Needed: 120 a year of the upright pivot on which a front wheel of a concrete machine steers. Heights are from the underside of the wheel's steering plate.

- The plate is 10 thick, S355, with a 24.3 hole. The pivot is fixed to it for good.
- Above it turn two bronze bushes of 30 bore in the axle. Their flanges, 44 across, present faces at 14 and 100.
- The axle must not lift off the pivot, yet has to come off for new bushes.
- Worst load: a wheel caught on a bar, 0.86 kN fore and aft at the ground, 358 below the datum, with 0.5 kN upward 80 to one side.
- Steers up to 35° each way in gritty splash.

The bushes set the journal: 29.95 mm, for 0.05 of running clearance. Bending is greatest at the lower flange face, 372 mm above the ground: 860 × 0.372 = 320 N m, and 40 N m from the upward load. Together that is 322,000 / 2,637 = 122 MPa.

S355 carries this at little more than a third of its yield and welds to the plate without preheating, which C45 would need. That decides the material. The pin is turned from bar.

A 24 mm spigot centres it in the plate. Above that a 44 mm collar, 4 mm thick, spreads the bending over the plate and carries the lower flange across nearly its full width. A circlip groove starts at 100.2 mm, which leaves up to 0.3 mm of end play over the bushes, and the axle comes off once the clip is out. The pin is powder coated with its plate, its journal and the collar's upper face masked, as the lower bush turns on both.

CAD program (FreeCAD, mm):

```python
"""Kingpin."""

import FreeCAD as App
import Part
from FreeCAD import Vector

CIRCLIP = {12: (11.5, 1, 3.3, 1.8), 20: (19, 1.2, 4, 2.6), 30: (28.6, 1.5, 5, 3.5)}  # DIN 471: groove, thickness, lug, back
EDGE = 0.5  # chamfer on turned corners
RUN = 0.05
MOUNT_T = 10
BOSS_L = 80
PIVOT_D = 30
BUSH_FLANGE = (44, 3)
AXLE_Z = 415
KNUCKLE_Z = 358
KINGPIN_SEAT = AXLE_Z - BOSS_L / 2 - BUSH_FLANGE[1] - KNUCKLE_Z
KINGPIN_CLIP = KINGPIN_SEAT + BOSS_L + 2 * BUSH_FLANGE[1] + 0.2
KINGPIN_OUTSIDE = (0.5, [(24, MOUNT_T), (44, KINGPIN_SEAT), (PIVOT_D - RUN, KINGPIN_CLIP + 6)])
KINGPIN_GROOVES = [(CIRCLIP[30][0], KINGPIN_CLIP, 1.6)]


def contour(shape):
    """The (radius, z) corners of a stepped diameter, with every outer edge chamfered."""
    z, steps = shape
    points = []
    for k, (d, end) in enumerate(steps):
        r = d / 2
        before = k == 0 or d - steps[k - 1][0] > 3 * EDGE
        after = k == len(steps) - 1 or d - steps[k + 1][0] > 3 * EDGE
        points += [(r - EDGE, z), (r, z + EDGE)] if before else [(r, z)]
        points += [(r, end - EDGE), (r - EDGE, end)] if after else [(r, end)]
        z = end
    return points


def profile(points):
    """The face in the XZ plane with these (radius, z) corners."""
    corners = [Vector(r, 0, z) for r, z in points]
    return Part.Face(Part.makePolygon(corners + corners[:1]))


def half_section(outside, grooves=()):
    """The face that a turned piece is revolved from."""
    points = contour(outside)
    section = profile([(0, points[0][1]), *points, (0, points[-1][1])])
    for d, z, width in grooves:
        r = d / 2
        section = section.cut(profile([(r, z), (r + 10, z), (r + 10, z + width), (r, z + width)]))
    return section.Faces[0]


pin = half_section(KINGPIN_OUTSIDE, grooves=KINGPIN_GROOVES).revolve(Vector(0, 0, 0), Vector(0, 0, 1), 360)

result = pin
Part.show(result)
```
